How deep the upper punches enter the dies at the first pressing of a tablet press is set by turning the roller's eccentric axle by hand with the press stopped, and a part on the axle's end must hold the chosen angle and limit it to 30° either side of the middle, for 1 to 8 mm of entry. From the axle's axis and the flat face of the iron head, the axle's end is 49.95 mm across and stands out 35.5 mm, with a 14 mm wide key in line with its 7 mm throw, which at mid setting lies level and to the right as you look at that face; an M16 thread in the head sits at 80 mm radius, 15° above level on the throw's side. The roller presses with up to 20 kN, the air is dusty, and two per press make 120 a year.

An arm with a curved slot does both jobs: one M16 screw through the slot clamps the angle, and the slot's ends stop the swing. The slot is 16.2 mm wide on an 80 mm radius and spans 60°, with 13.9 mm of metal outside it.

The greatest torque is 20 kN × 7 mm = 140 N·m, which is 1,750 N at the screw. With a friction of 0.12 on one face, a clamping force of 14.6 kN holds it, well within what an M16 gives.

The hub is 76 mm across and 36 mm long, for a 32 mm key. It leaves 8.4 mm of wall at the keyway's corners. The arm itself is 12 mm thick.

C45 is strong enough without hardening, and nickel plating keeps rust off. Hub, arm and slot are milled from one flat bar, so no weld can pull the bore out of square. The bore is then finished and the keyway broached.

The part in FreeCAD (millimetres):

```python
"""Setting plate. Keyed to an upper eccentric; the slot's ends limit the punch entry."""

import math

import FreeCAD as App
import Part
from FreeCAD import Vector


def sin(angle):
    return math.sin(math.radians(angle))


def cos(angle):
    return math.cos(math.radians(angle))


def polar(radius, angle, about=Vector(0, 0, 0)):
    return about + Vector(radius * cos(angle), radius * sin(angle), 0)


KEYS = {16: (5, 5, 3), 20: (6, 6, 3.5), 28: (8, 7, 4), 30: (8, 7, 4), 40: (12, 8, 5), 50: (14, 9, 5.5), 70: (20, 12, 7.5), 80: (22, 14, 9)}  # DIN 6885: width, height, depth in the shaft
HUB_D = 50
PRE_HUB_L = 36
UPPER_SWING = 30
CLAMP_R = 80
CLAMP_ANGLE = 15
SETTING_T = 12


def arc_edge(radius, start, end, about=Vector(0, 0, 0)):
    """An arc between two angles."""
    return Part.Arc(*[polar(radius, angle, about) for angle in (start, (start + end) / 2, end)]).toShape()


def prism(edges, height):
    return Part.Face(Part.Wire(edges)).extrude(Vector(0, 0, height))


def hub_bore(diameter, z, lead_in=0.8):
    """A reamed or bored fit with its lead-in."""
    r = diameter / 2
    points = [(0, z[0]), (r + lead_in, z[0]), (r, z[0] + lead_in), (r, z[1] - lead_in), (r + lead_in, z[1]), (0, z[1]), (0, z[0])]
    profile = Part.Face(Part.makePolygon([Vector(x, 0, height) for x, height in points]))
    return profile.revolve(Vector(0, 0, 0), Vector(0, 0, 1), 360)


def keyway(shaft, z):
    width, height, depth = KEYS[shaft]
    return Part.makeBox(shaft / 2 + height - depth + 0.3, width, z[1] - z[0], Vector(0, -width / 2, z[0]))


hub = PRE_HUB_L

arc = [CLAMP_ANGLE + UPPER_SWING * k for k in (-1, 0, 1)]
low, high = polar(CLAMP_R, arc[0]), polar(CLAMP_R, arc[2])

# The straight flanks are tangent to the hub end and the clamp ends
lean = math.degrees(math.acos((42 - 22) / CLAMP_R))
flanks = arc[0] - lean, arc[2] + lean
plate = prism([
    arc_edge(42, flanks[1], flanks[0] + 360),
    Part.LineSegment(polar(42, flanks[0]), polar(22, flanks[0], low)).toShape(),
    arc_edge(22, flanks[0], arc[0], low),
    arc_edge(CLAMP_R + 22, arc[0], arc[2]),
    arc_edge(22, arc[2], flanks[1], high),
    Part.LineSegment(polar(22, flanks[1], high), polar(42, flanks[1])).toShape(),
], SETTING_T)
plate = plate.fuse(Part.makeCylinder(76 / 2, hub)).removeSplitter()

slot_r = 16.2 / 2
slot = prism([
    arc_edge(CLAMP_R + slot_r, arc[0], arc[2]),
    arc_edge(slot_r, arc[2], arc[2] + 180, high),
    arc_edge(CLAMP_R - slot_r, arc[2], arc[0]),
    arc_edge(slot_r, arc[0] - 180, arc[0], low),
], SETTING_T)
plate = plate.cut(slot)
plate = plate.cut(hub_bore(HUB_D, (0, hub)))
plate = plate.cut(keyway(HUB_D, (0, hub)))

result = plate.removeSplitter()
Part.show(result)
```
